A servo reads its output angle from a magnet on the rear end of the steel output shaft. This part joins the two.

Take the shaft's last shoulder as datum and measure rearward. The shaft's end is 6 mm across with a flat, 5 mm across, and 2.6 mm long. The magnet is a disc, 6 mm across and 2.5 mm thick, magnetised across its diameter. Its rear face belongs at 6.3 mm, because the circuit board begins at 6.9 mm. The angle between magnet and flat must not change.

A fixed tube, 10.8 mm wide inside at its narrowest, surrounds the space from 0.9 to 6.4 mm; a fixed boss ends 0.5 mm in front of the datum. The part must touch neither. It swings 300 degrees at up to 113 degrees a second and carries no outside load. Steel close to the magnet weakens its field. 6,000 a year.

Acetal is non-magnetic and springy enough to grip by a press fit, and at this volume a small mould is justified. One moulding then does the whole job, with no screw or glue.

The front socket copies the shaft's flatted end and is 0.1 mm tight, so the flat sets the angle. A 45 degree mouth leads the shaft in. The rear socket is 5.9 mm across for the 6 mm magnet, and as deep as the magnet is thick, so its face ends flush at 6.3 mm. Between the sockets stays a 1 mm floor; with the front socket's 0.2 mm of spare depth, it keeps the magnet 1.2 mm from the steel.

Outside, the holder tapers by 1 degree a side, from 9 to 8.8 mm, to leave the mould. That keeps about 1.4 mm of wall round the magnet and about 1 mm of air to the fixed tube.

The model, in CadQuery:

```python
"""Magnet holder. It keys the magnet to the shaft's flat, keeps it off the steel, and touches nothing that stands still.

The shaft's last shoulder, the datum, lies at z = -13.6, and rearward is -z.
"""

import math
import cadquery as cq


def slope(angle):
    return math.tan(math.radians(angle))


LEAD, SMALL_LEAD = 0.3, 0.2  # the lead-in at both sockets' mouths, and the front socket's spare depth
STOCK = 0.4  # by which the shape that cuts a hole starts outside the face
DRIVE_D, DRIVE_ACROSS, DRIVE_Z, DRIVE_END = 6, 5, -13.6, -16.2  # carries the sensor's magnet
BOARD_Z = -20.5
MOULD_DRAFT = 1
MAGNET_D, MAGNET_T, MAGNET_GAP = 6, 2.5, 0.6  # 40 mT or more at the chip, 3.2 mm from its face; the chip reads 20 to 100 mT
MAGNET_Z = BOARD_Z + MAGNET_GAP
HOLDER_D, HOLDER_GRIP = 9, 0.1  # tight on shaft and magnet


def turned(profile):
    """A solid of revolution about z from (radius, z) points."""
    return cq.Workplane("XZ").polyline(profile).close().revolve(360, (0, 0, 0), (0, 1, 0))


def core(d, z_from, z_to, draft):
    """A cored hole that is d across at z_from and narrows toward z_to."""
    return turned([(0, z_from), (d / 2, z_from), (d / 2 - abs(z_to - z_from) * slope(draft), z_to), (0, z_to)])


def bored(d, z_from, z_to, mouth=LEAD):
    """A hole from the face at z_from up to z_to with a chamfered mouth."""
    return turned([
        (0, z_from - STOCK),
        (d / 2 + mouth, z_from - STOCK),
        (d / 2 + mouth, z_from),
        (d / 2, z_from + mouth),
        (d / 2, z_to),
        (0, z_to),
    ])


def d_shape(d, across, z):
    """A circle with one flat, toward +x."""
    flat = across - d / 2
    half = math.sqrt((d / 2) ** 2 - flat**2)
    return (
        cq.Workplane("XY", origin=(0, 0, z))
        .moveTo(flat, half)
        .threePointArc((-d / 2, 0), (flat, -half))
        .close()
    )


def holder_socket():
    return (
        d_shape(DRIVE_D - HOLDER_GRIP, DRIVE_ACROSS - HOLDER_GRIP, DRIVE_Z)
        .extrude(DRIVE_END - SMALL_LEAD - DRIVE_Z)
        .faces("<Z").edges().fillet(0.4)
        .union(core(DRIVE_D + 2 * LEAD, DRIVE_Z, DRIVE_Z - 1.4, 45))  # lead-in
    )


def holder_outside():
    return core(HOLDER_D, DRIVE_Z, MAGNET_Z, MOULD_DRAFT).cut(
        bored(MAGNET_D - HOLDER_GRIP, MAGNET_Z, MAGNET_Z + MAGNET_T)
    )


result = holder_outside().cut(holder_socket())
```
